On a fixture plate for car lamps, five of these posts (150 a year) each carry a plastic nest that holds the lamp's rim or a part to be fitted, 130 mm above the plate. The plate has two M6 threads 74 mm apart for each post, in a line across the operator's view, and the nest rests on the post's top 100 mm above the plate and is screwed to its front face by two M5 screws, 26 mm apart and 86 mm up, which reach 8 mm in. A clamp presses down on the rim with up to 120 N, and a robot may push it forward or back with 140 N at 144 mm above the plate.

The post must hold the rim still, so it is sized for stiffness. It is milled from a block of 6061-T6 in two set-ups, drilled in a jig and anodised.

The upright is 50 mm wide and 30 mm deep, on a foot 90 mm wide and 14 mm high that gives the M6 screws their 74 mm spacing. The inside corners have a 5 mm radius for the cutter, which ends 2 mm short of the screw heads.

A window of 22 × 44 mm takes out weight. Beside it, the robot's push gives 140 × 120/(28 × 30²/6) = 4 MPa. Even if the post were as thin as that all the way up, it would bend by only 140 × 144³/(3 × 69 000 × 28 × 30³/12) = 0.03 mm where the robot pushes, so the metal isn't missed. The window ends 18 mm below the nest's screws.

Those two M5 threads are blind, 12 mm deep, which leaves the back face closed.

The part in CadQuery (millimetres):

```python
"""Stand: the post. y runs up from the plate, and z toward the operator from the middle of the post's depth."""

import cadquery as cq

PITCH = {2: 0.4, 2.5: 0.45, 3: 0.5, 4: 0.7, 5: 0.8, 6: 1, 8: 1.25, 12: 1.75}
TAP_DRILL = {2: 1.6, 2.5: 2.05, 3: 2.5, 4: 3.3, 5: 4.2, 6: 5, 8: 6.8, 12: 10.2}
CLEARANCE = {2: 2.4, 2.5: 2.9, 3: 3.4, 4: 4.5, 5: 5.5, 6: 6.6, 8: 9}


def blind_tap(thread, depth):
    """A tapped hole that enters at the origin and runs down z, with its pilot drilled deeper."""
    r, pilot = thread / 2, TAP_DRILL[thread] / 2
    pilot_depth = depth + 3 * PITCH[thread]
    return (
        cq.Workplane("XZ")
        .polyline([(0, 0), (r, 0), (r, -depth), (pilot, -depth), (pilot, -pilot_depth), (0, -pilot_depth - 0.6 * pilot)])
        .close()
        .revolve(360, (0, 0), (0, 1))
    )


def opening(w, h, corner, x=0, y=0):
    return cq.Workplane("XY").box(w, h, STAND_T + 2).edges("|Z").fillet(corner).translate((x, y, 0))


STAND_W, STAND_T, STAND_H, STAND_FOOT = 50, 30, 100, (90, 14)
NEST_LAP = 24
STAND_SCREWS = [(-37, 0), (37, 0)]

w, (foot, low) = STAND_W / 2, STAND_FOOT

# A milled outline, with the cutter's radius in its inside corners.
piece = (
    cq.Workplane("XY", origin=(0, 0, -STAND_T / 2))
    .polyline([(-foot / 2, 0), (foot / 2, 0), (foot / 2, low), (w, low), (w, STAND_H), (-w, STAND_H), (-w, low), (-foot / 2, low)])
    .close()
    .extrude(STAND_T)
    .edges("|Z")
    .edges(cq.selectors.BoxSelector((-w - 1, low - 1, -1), (w + 1, low + 1, 1)))
    .fillet(5)
    .cut(opening(22, 44, 5, 0, 46))
)

stand_holes = cq.Workplane("XZ").pushPoints(STAND_SCREWS).circle(CLEARANCE[6] / 2).extrude(-low)
piece = piece.cut(stand_holes)

for x in (-13, 13):
    piece = piece.cut(blind_tap(5, 12).translate((x, STAND_H - NEST_LAP / 2 - 2, STAND_T / 2)))

result = piece
```
